- Body of a 100 W servo motor; carries stator and both bearing shields. The air gap is 0.5 mm. 400 a year.
- Datum: front face on the motor's axis; x rearward, y sideways, z up.
- Stator: 39.94 diameter, x 15 to 47, windings 6 beyond each end.
- Front shield: 37.9 spigot to x 6, flange 48 x 3.5 set flush; four M2 on a 42 circle at 45°.
- Machine bracket: M4 on y 36 x z 43, reaching 7.2.
- Rear shield at x 66: 52 square, pilot 39.9 x 8; M2.5 on 35 square, 5 deep; M3 on 44 square, 8 deep.
- Connector box on top, 64 x 37, x 2 to 66: M3 at x 14 and 54, y ±15, and at (31, -13) and (46, 13), up to 6 deep.
- Wire ways down from the box: a 5.5 round sleeve at (55, -6.5); a flat one, 9 across x 4.5, at x 61.5.
- The stator's heat leaves through this part.
- Earth: the motor runs on 200 V. Its earth wire ends on the screw at (31, -13), and the other five M3 screws on top earth the box; the housing is anodised, but these six threads stay bare.

A 52 mm square with a constant outline is a length of 6063 extrusion, which also carries the stator's heat well.

With a 0.5 mm air gap, stator and bearings must share one axis. Both bores are therefore cut in one chucking: 40 mm from the rear for the stator and the rear shield, 38 mm at the front for the other shield. The step between them, at x 15, is the stator's stop.

The wall is 6 mm at the middle of each side and thicker toward the corners. The box's screws, 13 and 15 mm off the centre line, use that thicker metal. Their drilled holes are 8 mm deep, and the nearest still stops about 1.9 mm short of the bore.

The front recess of 48.2 mm lets the flange sit flush, so the bracket meets the housing itself. Both wire ways are cut from the top into the bore, the flat one where the rear shield's pilot closes it off from the windings.

The part in FreeCAD (millimetres):

```python
"""Motor housing, built standing on its front face: z here is the brief's x, x its y, and y its z."""

import math
import FreeCAD as App
import Part
from FreeCAD import Vector

CORNER_R = 3
LEAD_IN = 0.5
MOTOR_BOLTS = (36, 43)
MOTOR = 52
HOUSING_L = 66
STATOR_D = 40
STATOR_X = 15
HOUSING_BORE = 38
FRONT_SHIELD_FLANGE = 48
FRONT_SHIELD_FLANGE_L = 3.5
FRONT_SHIELD_PCD = 42
FRONT_SHIELD_DEPTH = 5.5
MOTOR_BOLT_DEPTH = 9
SHIELD_BOLTS = 35
SHIELD_DEPTH = 6
CAP_BOLTS = 44
CAP_DEPTH = 9
PHASE_X, PHASE_WAY = 55, 5.5  # the phase wires alone enter the winding's room
SIGNAL_X = 61.5
WIRE_WAY = (9, 4.5)
BOX_L = 64
BOX_X = HOUSING_L - BOX_L / 2
BOX_BOLTS = (40, 30)
BOX_DEPTH = 6.5
LEAD_PITCH = 13
EARTH_AT, BOND_AT = (31, -13), (46, 13)  # x, and y from the motor's axis: the earth screw, and the screw that earths the box's base and the encoder cable's shield
PITCH = {2: 0.4, 2.5: 0.45, 3: 0.5, 4: 0.7, 5: 0.8, 6: 1}
RUN_OUT, DRILL_POINT = 2, 140  # pitches drilled past a blind thread; the drills' point angle


def grid(across, up=None):
    up = across if up is None else up
    return [(sx * across / 2, sy * up / 2) for sx, sy in ((1, 1), (-1, 1), (-1, -1), (1, -1))]


def polar(d, angles):
    return [(d / 2 * math.cos(math.radians(a)), d / 2 * math.sin(math.radians(a))) for a in angles]


def cutter(points):
    section = [Vector(d / 2, 0, z) for d, z in points]
    face = Part.Face(Part.makePolygon(section + section[:1]))
    return face.revolve(Vector(0, 0, 0), Vector(0, 0, 1), 360)


def point_of(d):
    return d / 2 / math.tan(math.radians(DRILL_POINT / 2))


def tapped_hole(m, depth):
    """A blind thread from z = 0 downward, with the tap drill's run-out and point."""
    core, drilled = m - PITCH[m], depth + RUN_OUT * PITCH[m]
    return cutter([(0, 0), (m, 0), (m, -depth), (core, -depth), (core, -drilled), (0, -drilled - point_of(core))])


def stepped_bore(*steps):
    """Bores from z = 0 downward as (diameter, depth), with a lead-in at the mouth."""
    points, top = [(0, 0), (steps[0][0] + 2 * LEAD_IN, 0)], LEAD_IN
    for d, depth in steps:
        points += [(d, -top), (d, -depth)]
        top = depth
    return cutter(points + [(0, -top)])


def upper(points, z):
    return [App.Placement(Vector(x, y, z), App.Rotation()) for x, y in points]


def lower(points, z=0):
    return [App.Placement(Vector(x, y, z), App.Rotation(Vector(1, 0, 0), 180)) for x, y in points]


def radial(angle, r, z, aside=0):
    """A place on the side of a piece, its z pointing away from the piece's axis."""
    turn = App.Placement(Vector(0, 0, 0), App.Rotation(Vector(0, 0, 1), angle))
    return turn * App.Placement(Vector(r, aside, z), App.Rotation(Vector(0, 1, 0), 90))


def placed(tool, places):
    return [tool.transformed(place.toMatrix()) for place in places]


def slot(length, width, depth):
    """A slot along y, from z = 0 downward."""
    r, h = width / 2, (length - width) / 2
    outline = Part.Wire([
        Part.LineSegment(Vector(r, -h, 0), Vector(r, h, 0)).toShape(),
        Part.Arc(Vector(r, h, 0), Vector(0, h + r, 0), Vector(-r, h, 0)).toShape(),
        Part.LineSegment(Vector(-r, h, 0), Vector(-r, -h, 0)).toShape(),
        Part.Arc(Vector(-r, -h, 0), Vector(0, -h - r, 0), Vector(r, -h, 0)).toShape(),
    ])
    return Part.Face(outline).extrude(Vector(0, 0, -depth))


AXIS = [(0, 0)]
FRONT_SHIELD_SCREWS = polar(FRONT_SHIELD_PCD, (45, 135, 225, 315))

PHASE_AT = (PHASE_X, -LEAD_PITCH / 2)
HOUSING_BOX_HOLES = [radial(90, MOTOR / 2, x, -y) for x, y in [*((BOX_X + x, y) for x, y in grid(*BOX_BOLTS)), EARTH_AT, BOND_AT]]

housing = Part.makeBox(MOTOR, MOTOR, HOUSING_L, Vector(-MOTOR / 2, -MOTOR / 2, 0))
housing = housing.makeFillet(CORNER_R, [e for e in housing.Edges if e.BoundBox.ZLength > HOUSING_L / 2])

bore = stepped_bore((STATOR_D, HOUSING_L - STATOR_X), (HOUSING_BORE, HOUSING_L))
housing = housing.cut(placed(bore, upper(AXIS, HOUSING_L)))
housing = housing.cut(Part.makeCylinder(FRONT_SHIELD_FLANGE / 2 + 0.1, FRONT_SHIELD_FLANGE_L))
housing = housing.cut(placed(tapped_hole(2, FRONT_SHIELD_DEPTH), lower(FRONT_SHIELD_SCREWS, FRONT_SHIELD_FLANGE_L)))
housing = housing.cut(placed(tapped_hole(4, MOTOR_BOLT_DEPTH), lower(grid(*MOTOR_BOLTS))))
housing = housing.cut(placed(tapped_hole(3, CAP_DEPTH), upper(grid(CAP_BOLTS), HOUSING_L)))
housing = housing.cut(placed(tapped_hole(2.5, SHIELD_DEPTH), upper(grid(SHIELD_BOLTS), HOUSING_L)))
housing = housing.cut(placed(tapped_hole(3, BOX_DEPTH), HOUSING_BOX_HOLES))

phase_way = Part.makeCylinder(PHASE_WAY / 2, MOTOR / 4, Vector(0, 0, 0), Vector(0, 0, -1))
housing = housing.cut(placed(phase_way, [radial(90, MOTOR / 2, PHASE_AT[0], -PHASE_AT[1])]))
housing = housing.cut(placed(slot(*WIRE_WAY, MOTOR / 4), [radial(90, MOTOR / 2, SIGNAL_X)]))

result = housing
Part.show(result)
```
